A 40 A charging pad is bolted through the plastic rear wall of a robot. Plastic creeps under a tight screw, the joint loosens and then heats up. This part takes the clamping force in the wall's place and helps to carry the current.

Measured inward from the pad's back:
- the wall is 3.2 mm thick, with a 6.2 mm hole;
- an O-ring of 6 mm bore and 1.5 mm cord lies against the wall's inner face, round this part;
- a brass washer closes the stack and should squeeze the O-ring by 0.2 to 0.4 mm;
- a brass M4 screw runs through the middle, tightened to about 1.5 kN.

Dry indoor air. Two per robot, 4,000 a year.

The length decides everything here. Wall plus cord less squeeze is 3.2 + 1.5 - 0.3 = 4.4 mm. At that length the washer stops on metal, and the O-ring alone presses the pad onto its seat and takes up the wall's tolerance.

The outside is 6 mm, which passes the 6.2 mm hole and fits the O-ring's bore. A 4.2 mm bore clears the screw. That leaves 14.4 mm2 of section: 1.5 kN gives 104 MPa, and even if the sleeve carried all 40 A it would see 2.8 A/mm2.

Free-cutting brass matches the screw and washer and conducts well. The sleeve is drilled and parted from 6 mm bright bar in one chucking, so its outside needs no cut, and then tumbled to take off the burrs.

The part in CadQuery (millimetres):

```python
"""Contact sleeve."""

import cadquery as cq

CONTACT_X = -238.4
NUT_LAND_X, SLEEVE_D, SLEEVE_BORE = -235.2, 6, 4.2  # the contact screws clamp through brass, not through the wall
SEAL_CORD, SEAL_SQUEEZE = 1.5, 0.3  # an O-ring draws each contact onto its seat and takes up the wall's tolerance
CONTACT_WASHER_X = NUT_LAND_X + SEAL_CORD - SEAL_SQUEEZE
SLEEVE_L = CONTACT_WASHER_X - CONTACT_X

result = cq.Workplane("XY").circle(SLEEVE_D / 2).circle(SLEEVE_BORE / 2).extrude(SLEEVE_L)
```
